Closing a robotic mower's tub against splashes, this cover also carries the controls; 30,000 are needed a year, and positions are in mm from the ground under the rear axle, nose toward -x. The tub's rim, at z=134 outside a 476x248 outline that starts at x=-372, has a 5 mm groove, a gasket standing to z=133.6, and screw holes at (-382.5,±64), (-369.5,±121.5), (-315,±134.5), (-225,±134.5), (-140,±134.5), (-55,±134.5), (55,±134.5) and (114.5,±30). The tub's battery bay rises to z=168 within x=24 to 92, y=±47. The cover carries shell-post sockets at (-320,±42), z=154, and (10,±110), z=182; a 20 mm height spindle at (-148,0) with a 20x2.5 O-ring; 4 mm lid pins at (-213,±48), z=202; a 72x42 display at x=-71 and six 11 mm keys at x=-26, pitch 16; stop switches at (30,±38); rain studs at (71,±6); sensor boards over (-346,±106), (-247,17) and (-257,-17); an M10 charge socket at (-292.5,0); a vent plug for a 10 mm hole at (-150,104); 6x3 lid magnets at (-50,±56); screws for the stop button's bezel at (30,±60); and a 16 mm tail bar at x=134, top z=132, which moves ±6 and lifts 92 N.

The many seats at different heights call for a moulding. PC-ABS is tough and shrinks little, which helps a large cover to lie flat on its seal. Walls are 3 mm, and ribs stiffen the deck.

A tongue under the flange reaches 1.2 mm into the groove, to z=132.8, and so presses the gasket by 0.8 mm. The display and keys lie in a raised panel at z=200. The height spindle turns in a gland of 23.8 mm, which leaves 1.9 mm for the 2.5 mm O-ring, a squeeze of 24%.

The tail bar lifts the machine by a shelf 44 mm wide. With the bar at the rear end of its travel, 92 N acts 36 mm from the cover's wall. A flat 3 mm shelf would see 92 x 36 / 66 = 50 MPa, so three gussets carry the bending. A lip behind the bar, 0.4 mm beyond its travel, catches it when the mower hangs nose down.

Pins from both sides of the mould form the hinge holes.

CAD program (CadQuery, mm):

```python
"""Chassis cover."""

import math
import cadquery as cq

DRAFT = 1.5
PIN_DRAFT, BORE_DRAFT = 0.5, 0.7
CORNER_R, ROOT_R = 1.5, 0.8     # inside corners between walls, and at the roots of ribs and bosses
GAP = 0.4                       # between mouldings that lie on each other
FAR = 400                       # a cut that runs right through
CUTTER_X = -148                 # under the raised part of the lid
FLOAT = 6                       # the shell gives way so far to either end
BUMP_MAGNET = (-252, 17)
GRIP_X = 134
GRIP_W = 16
BIG_CLEAR = 4.3
BIG_BOSS = 8.5
SMALL_PILOT = 2.3
SMALL_BOSS = 6.6
MAGNET_D, MAGNET_H = 6, 3
CASE_WALL = 3
TUB_PLAN = [(-372, 124, 34), (104, 124, 26)]
SPLIT_Z = 134
RIM_W = 7.5
GROOVE_W = 5
TONGUE_W = 2
TONGUE_H = 1.2
CASE_SCREWS = [(-382.5, 64), (-369.5, 121.5), (-315, 134.5), (-225, 134.5), (-140, 134.5), (-55, 134.5), (55, 134.5), (114.5, 30)]
DECK_LOW_Z, CONSOLE_Z, PANEL_Z = 146, 191, 200
CONSOLE_PLAN = [(-268, 44, 10), (-232, 82, 20), (86, 84, 45)]
BAY_HUMP_PLAN, BAY_HUMP_Z = [(50, 54, 4), (99, 54, 10)], 175
PANEL_PLAN = [(-200, 55, 6), (-45, 66, 200), (82, 65, 28)]
POSTS = [(-320, 42, 146), (10, 110, 174)]                               # x, y and the cover under it
POST_BOSS_H = 8
SOCKET_L = 40
SOCKET_PITCH = 31
COVER_RIBS, COVER_STRINGERS, COVER_SIDE_RIBS = (-305, -280), (21, 64), (-215, -175, -125, -85, -45, 55)
SHELF_W, SHELF_R, SHELF_GUSSETS, SHELF_GUSSET_Z = 44, 3, (-18, 0, 18), 168
SHELF_LIP_T, SHELF_LIP_H = 2.4, 6                                       # behind the tail grip, clear of the shell's travel
VENT_AT, VENT_HOLE_D = (-150, 104), 10
INLET_AT = (-292.5, 0)
INLET_HOLE_D = 10.2
HINGE_X = -213
HINGE_Z = 202
HINGE_D = 4
HINGE_LUG_Y = 46
HINGE_LUG_T = 4
HINGE_LUG_R = 4.2
HINGE_GRIP = 0.02
LID_MAGNET = (-50, 56)
STOP_X = 30
BEZEL_SCREW_Y = 60
STOP_SPRING_Y = 20
SWITCH_Y = 38
SWITCH_L = 20
SWITCH_W = 6.4
RAIN_AT = (71, 6)
WINDOW_X, WINDOW_L, WINDOW_W, WINDOW_T, WINDOW_R, WINDOW_LAND = -71, 42, 72, 1, 5, 4
KEYS = 6
KEY_X = -26
KEY_PITCH = 16
KEY_D = 11
DISPLAY_Z = 190
DISPLAY_SCREWS = [(-97, 46), (-41, 24), (-12, 32)]
HALL_HOLES = [(-10, 0), (10, 0)]
HALL_BOSS_H = 6
BUMP_OFFSET = 5                 # one bump sensor lies ahead of its magnet and one behind, so that their difference tells the way
CASTER_AT = (-346, 106)
CUT_Z = 40
CUT_LOW = 25
CUT_HIGH = 60
CAM_Z = (131, 184)
CAM_LEAD = 45
SPIGOT_D = 20
SPIGOT_Z = 202
KNOB_ORING_CORD = 2.5
KNOB_GLAND_D = 23.8
KNOB_GLAND_Z = SPIGOT_Z - KNOB_ORING_CORD - 0.8
KNOB_D = 70
KNOB_POINTER = 20
KNOB_STOP_R = (27.5, 31)
KNOB_STOP_T = 3.2
KNOB_RANGE = [(z - CUT_Z) * 360 / CAM_LEAD for z in (CUT_LOW, CUT_HIGH)]


def slope(degrees):
    return math.tan(math.radians(degrees))


def both(half):
    """A whole plan from its corners on the +y side, front to rear."""
    return [*half, *((x, -y, *r) for x, y, *r in reversed(half) if y)]


def pair(x, y):
    return [(x, -y), (x, y)]


def pairs(table):
    return [(x, y * side) for x, y in table for side in (-1, 1)]


def polar(r, degrees, centre=(0, 0)):
    return centre[0] + r * math.cos(math.radians(degrees)), centre[1] + r * math.sin(math.radians(degrees))


def oblong(x0, x1, y0, y1, r=0):
    return [(x0, y0, r), (x1, y0, r), (x1, y1, r), (x0, y1, r)]


def group(shapes):
    """Several solids on one workplane."""
    return cq.Workplane("XY").newObject(list(shapes))


def outline(corners, inset=0.0, z=0.0):
    """A closed line through corners (x, y, radius), moved inward by inset."""
    points = [cq.Vector(c[0], c[1], z) for c in corners]
    sense = math.copysign(1, sum(a.cross(b).z for a, b in zip(points, points[1:] + points[:1])))
    edges, ends = [], []
    for k, p in enumerate(points):
        before, after = (p - points[k - 1]).normalized(), (points[(k + 1) % len(points)] - p).normalized()
        n0, n1 = (cq.Vector(-d.y, d.x, 0) * sense for d in (before, after))
        p, turn = p + (n0 + n1) * (inset / (1 + n0.dot(n1))), math.atan2(before.cross(after).z, before.dot(after))
        r = max(corners[k][2] - inset * math.copysign(1, turn * sense), 0.3) if len(corners[k]) > 2 and corners[k][2] else 0
        reach = r * math.tan(abs(turn) / 2)
        ends.append((p - before * reach, before, p + after * reach))
    for k, (start, way, end) in enumerate(ends):
        edges.append(cq.Edge.makeLine(ends[k - 1][2], start))
        if (end - start).Length:
            edges.append(cq.Edge.makeTangentArc(start, way, end))
    return cq.Wire.assembleEdges(edges)


def prism(corners, z0, z1, inset=0.0, draft=DRAFT):
    """The outline at z0, drawn to z1 and narrowing on the way by the draft."""
    if not draft:
        return cq.Solid.extrudeLinear(outline(corners, inset, z0), [], cq.Vector(0, 0, z1 - z0))
    return cq.Solid.makeLoft([outline(corners, inset, z0), outline(corners, inset + abs(z1 - z0) * slope(draft), z1)], True)


def pegs(points, d, z0, z1, draft=PIN_DRAFT):
    """Bosses or core pins, d across at z0 and narrowing toward z1."""
    height = abs(z1 - z0)
    cone = cq.Solid.makeCone(d / 2, d / 2 - height * slope(draft), height, cq.Vector(0, 0, z0), cq.Vector(0, 0, z1 - z0))
    return cq.Workplane("XY").pushPoints(points).eachpoint(lambda loc: cone.moved(loc), True)


def rods(points, d, z0, z1):
    return cq.Workplane("XY", origin=(0, 0, z0)).pushPoints(points).circle(d / 2).extrude(z1 - z0)


def pilots(points, d, mouth, end):
    """Cored holes with draft, d across 5 in from the mouth, where the screw's thread bears."""
    return pegs(points, d + 10 * slope(BORE_DRAFT), mouth, end, BORE_DRAFT)


def rib(a, b, z0, z1, thick, draft=PIN_DRAFT):
    """A rib from a to b in plan, thick at its root z0."""
    side = cq.Vector(a[1] - b[1], b[0] - a[0], 0).normalized() * (thick / 2)
    corners = [(p[0] + side.x * s, p[1] + side.y * s) for p, s in ((a, 1), (a, -1), (b, -1), (b, 1))]
    return prism(corners, z0, z1, draft=draft)


def capped(body, r):
    """The body with the edge round its top rounded."""
    return cq.Workplane(obj=body).faces(">Z").edges().fillet(r)


def creases(body):
    """The sharp inside corners."""
    shape = body.val()

    def hollow(edge):
        faces, middle = edge.ancestors(shape, "Face").Faces(), edge.positionAt(0.5)
        n0, n1 = faces[0].normalAt(middle), faces[-1].normalAt(middle)
        return math.sin(n0.getAngle(n1)) > 0.4 and shape.isInside(middle + (n0 - n1) * 0.01)

    return body.edges().filter(hollow)


def across(profile):
    """A side view (x, z, radius) drawn right across."""
    return prism(profile, -FAR, FAR, draft=0).moved(cq.Location(cq.Plane.named("XZ")))


def fin(profile, z0, z1, thick, y=0, draft=PIN_DRAFT):
    """A lengthwise rib with a side view (x, z), thick at its root z0."""
    ends = [corner[0] for corner in profile]
    return across(profile).intersect(rib((min(ends) - 3, y), (max(ends) + 3, y), z0, z1, thick, draft))


def post_screws(x, y):
    return [(x + SOCKET_PITCH / 2 * side, y) for side in (-1, 1)]


CUTTER_AT = (CUTTER_X, 0)


def key_places():
    return [(KEY_X, KEY_PITCH * (k - (KEYS - 1) / 2)) for k in range(KEYS)]


def window_plan():
    return oblong(WINDOW_X - WINDOW_L / 2, WINDOW_X + WINDOW_L / 2, -WINDOW_W / 2, WINDOW_W / 2, WINDOW_R)


def cover_body(depth):
    x, y, top = POSTS[1]
    pedestal = oblong(x - SOCKET_L / 2 - 3, x + SOCKET_L / 2 + 3, -y - 10, y + 10, 8)
    even = CORNER_R + CASE_WALL - depth         # keeps the wall even; the other tops carry parts up to their edge
    body = capped(prism(both(TUB_PLAN), SPLIT_Z, DECK_LOW_Z - depth, depth), CORNER_R)
    raised = [capped(prism(plan, z - depth, z0, depth, -DRAFT), r).val() for plan, z, z0, r in (
        (both(CONSOLE_PLAN), CONSOLE_Z, SPLIT_Z + 4, even), (pedestal, top, SPLIT_Z + 4, CORNER_R), (both(BAY_HUMP_PLAN), BAY_HUMP_Z, SPLIT_Z + 4, even),
        (both(PANEL_PLAN), PANEL_Z, CONSOLE_Z - 6, CORNER_R))]
    return creases(body.union(group(raised), clean=False)).fillet(CORNER_R)


HINGE_MID_Y = HINGE_LUG_Y + HINGE_LUG_T / 2

plan, under = both(TUB_PLAN), PANEL_Z - CASE_WALL
outside, room = cover_body(0), cover_body(CASE_WALL)
(inner, outer), foot, top, panel = KNOB_STOP_R, CONSOLE_Z - 1, HINGE_Z + HINGE_LUG_R, PANEL_PLAN[0][0]
sector = [CUTTER_AT, *(polar(KNOB_D, a, CUTTER_AT) for a in (KNOB_POINTER - KNOB_RANGE[0], 180, KNOB_POINTER - KNOB_RANGE[1]))]
knob_stop = (
    cq.Workplane("XZ", origin=(CUTTER_X, 0, 0))
    .polyline([(inner, PANEL_Z), (outer, PANEL_Z), (outer - 0.1, PANEL_Z + 6), (inner + 0.1, PANEL_Z + 6)])
    .close()
    .revolve(360, (0, 0, 0), (0, 1, 0))
    .intersect(cq.Workplane(obj=prism(sector, PANEL_Z, PANEL_Z + 7, KNOB_STOP_T / 2 - 0.1, PIN_DRAFT)))
)
lug = across([(HINGE_X - HINGE_LUG_R, foot), (HINGE_X - HINGE_LUG_R + 0.3, top, 3.8), (HINGE_X + HINGE_LUG_R - 0.3, top, 3.8), (panel + 1.5, PANEL_Z - 0.5), (panel + 1.5, foot)])
lug = lug.intersect(rib((HINGE_X - 12, HINGE_MID_Y), (panel + 4, HINGE_MID_Y), foot - 1, top + 1, HINGE_LUG_T + 0.28))
hump, hook, tip = BAY_HUMP_PLAN[1][0], GRIP_X + GRIP_W / 2 + FLOAT + GAP, SPLIT_Z - SHELF_LIP_H
shelf = hook + SHELF_LIP_T
shelf_lip = [(hook - 2, SPLIT_Z + 1), (hook - 2, SPLIT_Z), (hook, SPLIT_Z, ROOT_R), (hook + 0.1, tip), (shelf - 0.1, tip), (shelf, SPLIT_Z), (shelf - 1, SPLIT_Z + 1)]
gusset = [(hump - 2, SPLIT_Z + 1), (hump - 2, SHELF_GUSSET_Z), (hump + 2, SHELF_GUSSET_Z), (shelf - 2, SPLIT_Z + CASE_WALL + 2), (shelf - 1.5, SPLIT_Z + 1)]

cover = outside.union(group([prism(plan, SPLIT_Z, SPLIT_Z + CASE_WALL, -RIM_W)]))
cover = creases(cover).fillet(CORNER_R)
cover = cover.union(pegs(pairs(CASE_SCREWS), BIG_BOSS + 0.5, SPLIT_Z, SPLIT_Z + CASE_WALL, DRAFT))

# the shelf that the tail grip lifts, and the lip by which the mower hangs on it
cover = (
    cover.union(group([prism(oblong(hump, shelf, -SHELF_W / 2, SHELF_W / 2, SHELF_R), SPLIT_Z, SPLIT_Z + CASE_WALL)]))
    .union(group([fin(shelf_lip, SPLIT_Z + 1, tip, SHELF_W - 2 * SHELF_R)]))
    .union(group(fin(gusset, SPLIT_Z + 1, SHELF_GUSSET_Z + 1, 2.4, y) for y in SHELF_GUSSETS))
    .cut(room)
)
tongue = prism(plan, SPLIT_Z, SPLIT_Z - TONGUE_H, -(GROOVE_W + TONGUE_W) / 2, 5)
tongue = tongue.cut(prism(plan, SPLIT_Z, SPLIT_Z - TONGUE_H, -(GROOVE_W - TONGUE_W) / 2, -5))
cover = cover.union(group([tongue]))

# ribs under the front deck and beside the console
deck_ribs = [((x, -122), (x, 122)) for x in COVER_RIBS] + [((x, 83.5 * side), (x, 122 * side)) for x in COVER_SIDE_RIBS for side in (-1, 1)]
deck_ribs += [((TUB_PLAN[0][0] + 2, y * side), (COVER_RIBS[1], y * side)) for y in COVER_STRINGERS for side in (-1, 1)]
cover = cover.union(group(rib(a, b, DECK_LOW_Z - 1, SPLIT_Z + 1, 2) for a, b in deck_ribs))

# bearing of the height cam, the arc whose ends stop the knob, and the scale
cover = (
    cover.union(pegs([CUTTER_AT], KNOB_GLAND_D + 5, PANEL_Z - 1, SPIGOT_Z))
    .union(pegs([CUTTER_AT], SPIGOT_D + 6.4, under + 1, CAM_Z[1] + 0.3))
    .union(knob_stop)
)
marks = [KNOB_POINTER - (cut - CUT_Z) * 360 / CAM_LEAD for cut in range(CUT_LOW, CUT_HIGH + 1, 5)]
cover = cover.cut(group(
    rib(polar(KNOB_D / 2 + 2, a, CUTTER_AT), polar(KNOB_D / 2 + 9, a, CUTTER_AT), PANEL_Z, PANEL_Z - 0.4, 1.4, 10) for a in marks))

# hinge lugs, whose fronts stop the open lid; seats of the lid's magnets; cradles and pegs under the stop button
switches = pair(STOP_X, SWITCH_Y)
cradles = (
    cq.Workplane("XY", origin=(0, 0, PANEL_Z))
    .pushPoints(switches).rect(SWITCH_L + 2 * 1.8, SWITCH_W + 2 * 1.8)
    .pushPoints(switches).rect(SWITCH_L + 2 * 0.1, SWITCH_W + 2 * 0.1)
    .extrude(3)
)
cover = (
    cover.union(group([lug, lug.mirror("XZ")]))
    .union(pegs(pair(*LID_MAGNET), MAGNET_D + 4, under + 1, under - 2))
    .cut(rods(pair(*LID_MAGNET), MAGNET_D + 0.1, PANEL_Z - MAGNET_H, PANEL_Z))
    .union(cradles)
    .union(pegs(pair(STOP_X, STOP_SPRING_Y), 4.4, PANEL_Z, PANEL_Z + 8, 2))
)

# the Hall boards hang under the cover: over the two caster stems and under the shell's two magnets
lift_screws = [polar(r, -135 if y > 0 else -45, (x, y)) for x, y in pair(*CASTER_AT) for r, _ in HALL_HOLES]
bump_screws = [polar(r, -90, (x + math.copysign(BUMP_OFFSET, y), y)) for x, y in pair(*BUMP_MAGNET) for r, _ in HALL_HOLES]

# bosses, each with its pilot hole
bosses = [([screw for at in pair(x, y) for screw in post_screws(*at)], floor - 1, floor + POST_BOSS_H, floor - 0.5) for x, y, floor in POSTS]
bosses += [(pairs(DISPLAY_SCREWS), under + 1, DISPLAY_Z, under)]
bosses += [(screws, z - CASE_WALL + 1, z - CASE_WALL - HALL_BOSS_H, z - CASE_WALL + 1) for screws, z in ((lift_screws, DECK_LOW_Z), (bump_screws, CONSOLE_Z))]
for screws, root, end, bottom in bosses:
    cover = cover.union(pegs(screws, SMALL_BOSS, root, end)).cut(pilots(screws, SMALL_PILOT, end, bottom))
cover = cover.union(pegs(pair(STOP_X, BEZEL_SCREW_Y), SMALL_BOSS, under + 1, PANEL_Z - 11))
cover = cover.cut(pilots(pair(STOP_X, BEZEL_SCREW_Y), SMALL_PILOT, PANEL_Z, PANEL_Z - 9))

# openings
hinge_pin_hole = cq.Workplane("XZ", origin=(HINGE_X, 0, HINGE_Z)).circle((HINGE_D - HINGE_GRIP) / 2).extrude(FAR, both=True)
cover = (
    cover.cut(pegs([CUTTER_AT], SPIGOT_D + 0.6, CAM_Z[1], KNOB_GLAND_Z, BORE_DRAFT))
    .cut(rods([CUTTER_AT], KNOB_GLAND_D, KNOB_GLAND_Z, SPIGOT_Z))
    .cut(pegs([CUTTER_AT], SPIGOT_D + 0.6 + 2 * CORNER_R, CAM_Z[1], CAM_Z[1] + 2, 45))
    .cut(group([prism(window_plan(), PANEL_Z - WINDOW_T, PANEL_Z, -0.2, -3), prism(window_plan(), under, PANEL_Z, WINDOW_LAND, -3)]))
    .cut(pegs(key_places(), KEY_D + 0.6, under, PANEL_Z, -DRAFT))
    .cut(rods([*pair(*RAIN_AT), *switches], 3.2, under, PANEL_Z))
    .cut(rods([INLET_AT], INLET_HOLE_D, DECK_LOW_Z - CASE_WALL, DECK_LOW_Z))
    .cut(rods([VENT_AT], VENT_HOLE_D, DECK_LOW_Z - CASE_WALL, DECK_LOW_Z))
    .cut(rods(pairs(CASE_SCREWS), BIG_CLEAR, SPLIT_Z, SPLIT_Z + CASE_WALL))
    .cut(hinge_pin_hole)
)

result = cover
```
